Two M10 bolts, one 28 mm above the other, clamp a sliding foot to a hollow post, and they need threads behind the post's 3 mm wall. They are tightened to 40 Nm and reach 11 mm past the wall's inner face. The post is 74 mm wide inside. Measured from the midpoint between the bolts, the wall has an 11 mm hole 24 mm to each side, and a jack nut lies 25 mm below. A jack screw passes 14 mm behind the wall. Nobody can get a spanner inside. 900 a year are needed.

Loose nuts can't be held inside the post, so both threads go into one S235 plate that is fixed there for good. It is plug-welded from outside through the wall's two 11 mm holes. At 66 mm wide it runs 3.5 mm past each hole's edge, so the weld has metal behind it all round, and there is still 4 mm free on each side inside the post.

The height is 48 mm, which stops 1 mm above the jack nut. The thickness is 10 mm: a thread one diameter long, filled by the bolts' 11 mm reach, with 3 mm left between their tips and the jack screw.

At 40 Nm each bolt pulls about 40/(0.2 × 0.010) = 20 kN, which a full-length thread in mild steel carries. The outline is laser-cut, and the two holes are drilled and tapped for a clean thread.

CAD program (FreeCAD, mm):

```python
"""Nut plate."""

import FreeCAD as App
import Part
from FreeCAD import Vector

THICK_PLATE = 10
M10 = 10
PLATE_R = 4
CLAMP_PITCH = 28
NUT_PLATE_W, NUT_PLATE_H = 66, 48


def pair(pitch, x=0):
    return [(x, -pitch / 2), (x, pitch / 2)]


width = NUT_PLATE_W
length = NUT_PLATE_H
thickness = THICK_PLATE
corner = PLATE_R
hole = M10
places = pair(CLAMP_PITCH)

plate = Part.makeBox(width, length, thickness, Vector(-width / 2, -length / 2, 0))
upright = [
    e for e in plate.Edges
    if e.BoundBox.ZLength > thickness / 2
]
plate = plate.makeFillet(corner, upright)

holes = [Part.makeCylinder(hole / 2, thickness + 2, Vector(x, y, -1)) for x, y in places]
plate = plate.cut(holes)

result = plate
Part.show(result)
```
